A roller on a lathe steady is moved in and out by this screw. It runs in a cast-iron wall, tapped M12 x 1.5 and 21 mm thick; take the wall's outer face as datum.

Inside, a sliding block has its thrust face between 33 and 75 mm from the datum. The screw must push it in to 75 mm, stop there by itself, and draw it back. The block offers a T-slot for this: 5 mm long and 15 wide, with a throat 7 wide through lips up to 6.5 mm thick. The block is put on after the screw, which enters through the wall from outside.

The push is up to 3,000 N. Normally fingers turn it, but under full load a key must be able to. Coolant and chips reach it. Make 600 a year.

Everything ahead of the thread has to pass through the tapped hole, so the end button is 10 mm across. Its flat face, less chamfer and centre hole, is about 62 mm², and 3,000 N gives 48 MPa. It is 4.5 thick, for the 5 mm slot. The neck behind it is 6.5 across, to fit the throat, and 8 long, to clear the lips. It carries 90 MPa. I choose heat-treated 42CrMo4 for this slender end and for the thread.

From the knob's underside to the button's face is exactly 75 mm, so the knob seats on the wall at the end of the stroke and no separate stop is needed.

The knob is 18 across and 12 high, knurled for fingers, with an 8 mm hexagon socket, 6 deep. A round hole goes 2 mm deeper, as room for the broach's chips. The screw is turned against the tailstock, so its tip has a small centre hole: a 60° cone, 3 mm across at the mouth, with a 1.25 mm pilot. In a plain 90° cone the usual 60° tailstock centre would ride on its point; here it bears on the cone's wall, and the pilot keeps the point free. The hole is 3.5 deep in all, so it ends within the 4.5 mm button and leaves the neck solid.

The model, in OpenSCAD:

```openscad
// Adjusting screw. z = 0 is the knob's underside, which meets the wall's outer face
// at the end of the stroke; the button points to -z, into the wall.

$fn = 96;
eps = 0.01;

BOSS_OUT = 240;
STUD_IN = 154;
FEED_THREAD = 12;
KNOB_D = 18;
KNOB_H = 12;
SOCKET_AF = 8;
SOCKET_DEPTH = 6;
BUTTON_D = 10;
BUTTON_H = 4.5;
BUTTON_NECK_D = 6.5;
BUTTON_NECK_L = 8;
THRUST_AT = 11;
SCREW_L = BOSS_OUT - STUD_IN - THRUST_AT;  // the knob seats on the wall at the end of the stroke
PITCH = 1.5;
RELIEF_D = FEED_THREAD - 1.5 * PITCH;

BUTTON_NECK = [BUTTON_H - SCREW_L, BUTTON_H + BUTTON_NECK_L - SCREW_L];
SCREW_CENTRE_D = 3;  // 60 degrees, for the tailstock
SCREW_CENTRE_L = 3.5;  // with the pilot; ends within the button
SCREW_PILOT_D = 1.25;  // keeps the tailstock centre's point free

// (diameter, z) corners, from the button up to the knob
SCREW = [
    [BUTTON_D - 0.6, -SCREW_L],
    [BUTTON_D, 0.3 - SCREW_L],
    [BUTTON_D, BUTTON_NECK[0]],
    [BUTTON_NECK_D, BUTTON_NECK[0]],
    [BUTTON_NECK_D, BUTTON_NECK[1]],
    [BUTTON_D, BUTTON_NECK[1]],
    // thread, from its chamfered tip to the relief at its shoulder
    [FEED_THREAD, BUTTON_NECK[1] + 0.75 * PITCH],
    [FEED_THREAD, -2 * PITCH],
    [RELIEF_D, -2 * PITCH],
    [RELIEF_D, 0],
    // knob
    [KNOB_D - 1, 0],
    [KNOB_D, 0.5],
    [KNOB_D, KNOB_H - 1],
    [KNOB_D - 2, KNOB_H]
];

// A solid of revolution about z from (diameter, z) corners.
module revolved(profile) {
    rotate_extrude()
        polygon(concat(
            [[0, profile[0][1]]],
            [for (p = profile) [p[0] / 2, p[1]]],
            [[0, profile[len(profile) - 1][1]]]
        ));
}

module socket() {
    translate([0, 0, KNOB_H - SOCKET_DEPTH])
        cylinder(r = SOCKET_AF / 2 / cos(30), h = SOCKET_DEPTH + eps, $fn = 6);
    // chip room, with its facets parallel to the flats of the hexagon
    translate([0, 0, KNOB_H - SOCKET_DEPTH - 2])
        rotate([0, 0, 180 / $fn])
            cylinder(d = SOCKET_AF, h = 2 + eps);
}

module screw_centre() {
    revolved([
        [SCREW_CENTRE_D + 2 * eps * tan(30), -SCREW_L - eps],
        [SCREW_PILOT_D, (SCREW_CENTRE_D - SCREW_PILOT_D) / 2 / tan(30) - SCREW_L],
        [SCREW_PILOT_D, SCREW_CENTRE_L - SCREW_L]
    ]);
}

difference() {
    revolved(SCREW);
    socket();
    screw_centre();
}
```
